Please design the lever that stops an operator from opening the racking port while the circuit breaker is closed. Opening the port turns a 12 mm interlock shaft by 18.2°; the lever must turn with it and lift at its rear end.

Measured from the shaft's axis, rearward and up, the drive's main lever has a round eye, 28 mm across and 20 mm wide, centred at:

- breaker closed: 101.0 and 76.9 mm
- breaker open: 95.5 and 118.6 mm

With the breaker closed, the shaft may turn 3° at most before it is stopped. With it open, the full 18.2° must be free. A hard push on the port's shutter puts about 215 N on the point of contact. The shaft is slid in from the side, through the lever. It works indoors, lightly greased; 400 a year.

With the breaker closed, the eye stands in the way of a straight lever's end, which rises into it from below. I put a round nose of 10 mm radius at 112.6 mm from the shaft, 27 mm below the eye's centre when the port is shut. That leaves 27 − 14 − 10 = 3 mm, which the nose takes up in 1.7° of turn. With the breaker open and the shaft fully turned, about 18 mm remain to the eye.

The outline is a 24 mm hub joined to the nose by tangents, laser cut from 10 mm S235 and zinc plated. Bore and pin hole are made in one jig. The 10 mm thickness leaves 3 mm on each side of the 4 mm cross pin that holds the lever on the shaft, and it lies within the eye's 20 mm width. At 215 N the bending stress at the hub's edge is only about 20 MPa.

The model, in CadQuery:

```python
"""Interlock blocker.

The origin is on the interlock shaft's axis. The arm is drawn level; with the port shut it rises 26.3 degrees toward the rear.
LOCK (this shaft) and MAIN (the drive's main shaft) are measured rearward from the cover's face and up from the floor."""

from math import acos, cos, radians, sin
import cadquery as cq


def polar(r, angle):
    return cq.Vector(r * cos(radians(angle)), r * sin(radians(angle)))


SMALL_PIN = 4
LOCK = cq.Vector(110, 290)
LOCK_D = 12
SMALL_LEVER_T, SMALL_HUB_R = 10, 12  # levers of the interlocks
MAIN = cq.Vector(258.6, 394.4)
LINK_PIN = MAIN + polar(55, 210)


def lever(hub, reach, eye, t):
    """Two round eyes, joined by tangents."""
    spread = acos((hub - eye) / reach)
    c, s = cos(spread), sin(spread)
    return (
        cq.Workplane("YZ")
        .moveTo(hub * c, hub * s)
        .threePointArc((-hub, 0), (hub * c, -hub * s))
        .lineTo(reach + eye * c, -eye * s)
        .threePointArc((reach + eye, 0), (reach + eye * c, eye * s))
        .close()
        .extrude(t)
    )


def crank(bore, hub, reach, eye, t, pin):
    """A lever with a cross pin through its hub; the arm lies along the sketch's first axis."""
    bore_cut = cq.Workplane("YZ").circle(bore / 2).extrude(t)
    pin_cut = cq.Workplane("XY").center(t / 2, 0).circle(pin / 2).extrude(2 * hub, both=True)
    return lever(hub, reach, eye, t).cut(bore_cut).cut(pin_cut)


BLOCKER_TIP = LINK_PIN - cq.Vector(0, 27)
bore = LOCK_D
reach = (BLOCKER_TIP - LOCK).Length
eye = 10

result = crank(bore, SMALL_HUB_R, reach, eye, SMALL_LEVER_T, SMALL_PIN)
```
